This cover closes the back of a dispensing machine's cabinet and must come off for service; 120 a year are wanted, and it sees only hands, hose pull and the odd splash. From the frame's lower left outer corner, as seen from the machine's front, the frame is 990 mm wide with a 40 mm upright at each side, drilled 3.3 mm on its middle for tapping screws at 65, 335 and 605 mm up, and the deck's skirt hangs down to 638 mm. Three bulkhead unions with M22 threads, for supply air and two exhausts, pass through it at x = 115, 175 and 235 mm, 120 mm up. There is mains voltage in the cabinet, so the cover carries an M5 weld stud for an earth lead on its inside, at x = 495 mm, 580 mm up.

Almost nothing loads this cover, so I take 1 mm DC01 sheet, laser-cut flat and powder-coated. It lies on the frame, which keeps it flat enough without bent edges and saves the bending. The earth stud is welded on before coating and masked, so that the lead meets bare metal.

The sheet is 982 x 633 mm. It stays 4 mm inside the frame at each side and 2 mm below the skirt, so it lifts away without catching. Corners are rounded to 3 mm for the hands.

Six 5 mm holes, three over the middle of each upright, take 4.2 mm tapping screws, so one screwdriver frees the sheet from the frame. Before it is taken away, the mains is switched off, the air shut off and vented, and the tubes and the earth lead are taken off. The unions go through 22.4 mm holes, the usual clearance for an M22 body, and their own nuts clamp the sheet.

CAD program (build123d, mm):

```python
"""Rear panel, without its earth stud. It lies flat, as seen from the machine's front, with heights along y and its outer face at z = 0.

The frame's lower left outer corner is at x = 5, y = 110; y = 0 is the floor.
"""

from build123d import *

SHEET_HOLE = 5
BUTTON_HOLE = 22.4  # IEC 60947-5-1 panel hole
TUBE = 40
WIDTH, INSET = 1000, 5
LEFT = INSET
RIGHT = WIDTH - INSET
FRAME_Z = 110
LEG_X = (LEFT + TUBE / 2, RIGHT - TUBE / 2)
PANEL_SCREWS_Z = (175, 445, 715)
HOOD_SKIRT_Z = 748
PANEL_T, PANEL_Z = 1, (FRAME_Z + 3, HOOD_SKIRT_Z - 2)
UNIONS_AT = [(x, 230) for x in (120, 180, 240)]  # x, z on the rear panel: air supply, and the exhausts of the vacuum pump and the solvent tank
UP = (0, 0, 1)
EAST = (1, 0, 0)
ON_BASE = (Align.CENTER, Align.CENTER, Align.MIN)
CUT = Mode.SUBTRACT


def rod(d, length, at=(0, 0, 0), way=UP, mode=Mode.ADD):
    with Locations(Plane(at, z_dir=way)):
        Cylinder(d / 2, length, align=ON_BASE, mode=mode)


def bore(d, depth, at=(0, 0, 0), way=UP):
    rod(d, depth, at, way, CUT)


def holes(d, depth, points, z=0, way=UP):
    for x, y in points:
        bore(d, depth, (x, y, z), way)


def block(x, y, z, r=0, mode=Mode.ADD):
    """A block between pairs of coordinates; a single number is a centred width. r rounds its upright edges."""
    x, y, z = (v if isinstance(v, tuple) else (-v / 2, v / 2) for v in (x, y, z))
    with BuildSketch(Plane((sum(x) / 2, sum(y) / 2, z[0]), x_dir=EAST)) as plan:
        RectangleRounded(x[1] - x[0], y[1] - y[0], r) if r else Rectangle(x[1] - x[0], y[1] - y[0])
    extrude(plan.sketch, z[1] - z[0], mode=mode)


with BuildPart() as p:
    block((LEFT + 4, RIGHT - 4), PANEL_Z, (0, PANEL_T), 3)
    holes(SHEET_HOLE, PANEL_T, [(x, z) for x in LEG_X for z in PANEL_SCREWS_Z])
    holes(BUTTON_HOLE, PANEL_T, UNIONS_AT)

result = p.part
```
